The lower end of a thin-walled tube, 155 mm outside, has to stay round and carry the hinge and latch of a gate that holds a 1.3 kg ball. M3 screws come in from outside, 5 mm above the tube's end, one at the front and two at the back, 10 degrees to each side of the centre line. In a 6 g landing the ball presses on the gate with 77 N, half of it on each side. The next tube hangs with its axis 163.7 mm away and wears the same part, and ribs on the tube begin 14.5 mm up. People load the ball by hand from below, and it hangs out in the rain. The yearly need is 240.

Two neighbouring rings must pass each other, so the diameter has to stay under 163.7 mm. I take 162 mm, which leaves 1.7 mm between them.

The bore is 155.4 mm, 0.2 mm all round for adhesive on the tube. That leaves a wall of 3.3 mm, which holds six turns of an M3 thread. It is ample for about 38 N at the hinge and as much at the latch. The three threads are tapped in a jig so that they meet the holes in the tube.

The ring is 14 mm high and ends just below the ribs. Its upper 5 mm taper down to 1 mm over the tube, so rain runs off and hardly a ledge is left. The lower outer edge has a 1 mm chamfer for the hands that load.

It is turned from 6061-T6 tube and parted off, which wastes far less than solid bar, then painted.

The part in CadQuery (millimetres):

```python
"""Mouth ring."""

import math
import cadquery as cq

Z = cq.Vector(0, 0, 1)


def toward(angle):
    return cq.Vector(math.cos(math.radians(angle)), math.sin(math.radians(angle)), 0)


BOND_PLAY = 0.4
CHUTE_D = 155
CHUTE_R, CHUTE_SEAT_R = CHUTE_D / 2, (CHUTE_D + BOND_PLAY) / 2
RIM_R = CHUTE_R + 3.5
RIM_H = 14
RIM_SCREW_Z, RIM_SCREW_ANGLES = 5, (-90, 80, 100)  # one for the gate's strip, two for the latch's housing
RIM_OUTSIDE = [(RIM_R - 1, 0), (RIM_R, 1), (RIM_R, RIM_H - 5), (CHUTE_R + 1, RIM_H)]
RIM_INSIDE = [(CHUTE_SEAT_R, 0), (CHUTE_SEAT_R, RIM_H)]

ring = (
    cq.Workplane("XZ")
    .polyline(RIM_OUTSIDE + RIM_INSIDE[::-1])
    .close()
    .revolve(360, (0, 0, 0), (0, 1, 0))
)

for angle in RIM_SCREW_ANGLES:
    plane = cq.Plane(origin=toward(angle) * RIM_R + Z * RIM_SCREW_Z, xDir=Z, normal=-toward(angle))
    ring = ring.cut(cq.Workplane(plane).circle(3 / 2).extrude(RIM_R - CHUTE_R))

result = ring
```
